This is the front length of a pressure hull for 500 m of sea water (5.0 MPa, proof 7.5 MPa), and it houses a radiation detector that slides in from the front on discs of 104 mm. From its mouth as datum, a plug ring enters, 107.84 mm in diameter down to 28 mm and tapering to 104 mm beyond, with two O-rings, 109.4 mm across in their grooves before they are squeezed, centred 10.4 and 19.4 mm in; the ring's flange, 120 mm across, presses on the mouth with 56.5 kN; three lugs are welded on outside between 22 and 82 mm; and at 552 mm the next hull tube, 120 mm outside and 106 mm inside, is welded on through its whole wall. Five a year.

Outside pressure can buckle a tube or make it yield. With a 7 mm wall on 120 mm, 2E/(1-ν²) x (7/113)³ gives 37 MPa, seven times the working pressure. Seamless 6061-T6 tube of that size is sawn to 552 mm.

Only the first 38 mm are bored, to 108 mm, for the O-rings; the rest stays as drawn. This bore is cut after the lugs are welded, since welding pulls it out of round. A cone opens the mouth to 110 mm, so the 109.4 mm rings enter without being cut. The mouth's face carries the end load at 35 MPa.

A turned line outside, 17 mm from the mouth and 0.3 mm deep, leaves 5.7 mm, the thinnest wall behind the first O-ring. Hoop stress there is 55 MPa, and 82 MPa at proof. The rear end has a bevel 5 mm deep, which leaves a 2 mm root face for a full-depth weld.

CAD program (build123d, mm):

```python
"""Detector tube."""

import math
from build123d import *

EDGE = 0.5  # broken edges
HULL_D = 120
HULL_BORE = 106
NOSE_Y, SEAM_Y = -967, -412
ISOLATOR_T = 3  # the plug ring's flange lies on the tube's mouth, and bears 35 MPa at depth
MOUTH_Y = NOSE_Y + ISOLATOR_T
DETECTOR_TUBE_L = SEAM_Y - MOUTH_Y
SEAM_VEE, SEAM_DEPTH = 3, 5  # the girth weld fuses the whole wall, over a backing mandrel that is drawn out; its filler is left off
RING_LINE_AT, RING_LINE_W, RING_LINE_DEPTH = 17, 1, 0.3  # the fine turned line outside, measured from the mouth
SEAL_BORE = 108
SEAL_BORE_L = 38
SEAL_RAMP, SEAL_RAMP_L = 1, 3  # lead-in for the O-rings


def eased(corners):
    """The points of a turned outline. A third number on a corner chamfers it."""
    points = []
    for k, (r, z, *cut) in enumerate(corners):
        for other in (corners[k - 1], corners[(k + 1) % len(corners)]) if cut else ():
            share = cut[0] / math.dist((r, z), other[:2])
            points.append((r + (other[0] - r) * share, z + (other[1] - z) * share))
        points += [] if cut else [(r, z)]
    return points


def half_section(corners):
    """The sketch that is revolved about Z."""
    with BuildSketch(Plane.XZ) as half:
        Polygon(*eased(corners), align=None)
    return half.sketch


def ring_section(bore, outside, z0, z1):
    return half_section([(bore / 2, z0), (outside / 2, z0), (outside / 2, z1), (bore / 2, z1)])


def weld_bevel(outside, z, inward):
    """Half the vee of a girth weld, from the root face out; inward is the way along Z in which the metal lies."""
    root = HULL_D / 2 - SEAM_DEPTH
    return [(root, z), (outside / 2, z + inward * SEAM_VEE * (outside / 2 - root) / SEAM_DEPTH)]


FRONT_MOUTH = [(SEAL_BORE / 2 + SEAL_RAMP, 0), (SEAL_BORE / 2, SEAL_RAMP_L), (SEAL_BORE / 2, SEAL_BORE_L), (HULL_BORE / 2, SEAL_BORE_L + SEAL_RAMP_L)]

with BuildPart() as tube:
    revolve(half_section([*FRONT_MOUTH, (HULL_BORE / 2, DETECTOR_TUBE_L), *weld_bevel(HULL_D, DETECTOR_TUBE_L, -1), (HULL_D / 2, 0, EDGE)]), Axis.Z)
    revolve(ring_section(HULL_D - 2 * RING_LINE_DEPTH, HULL_D, RING_LINE_AT, RING_LINE_AT + RING_LINE_W), Axis.Z, mode=Mode.SUBTRACT)

result = tube.part
```
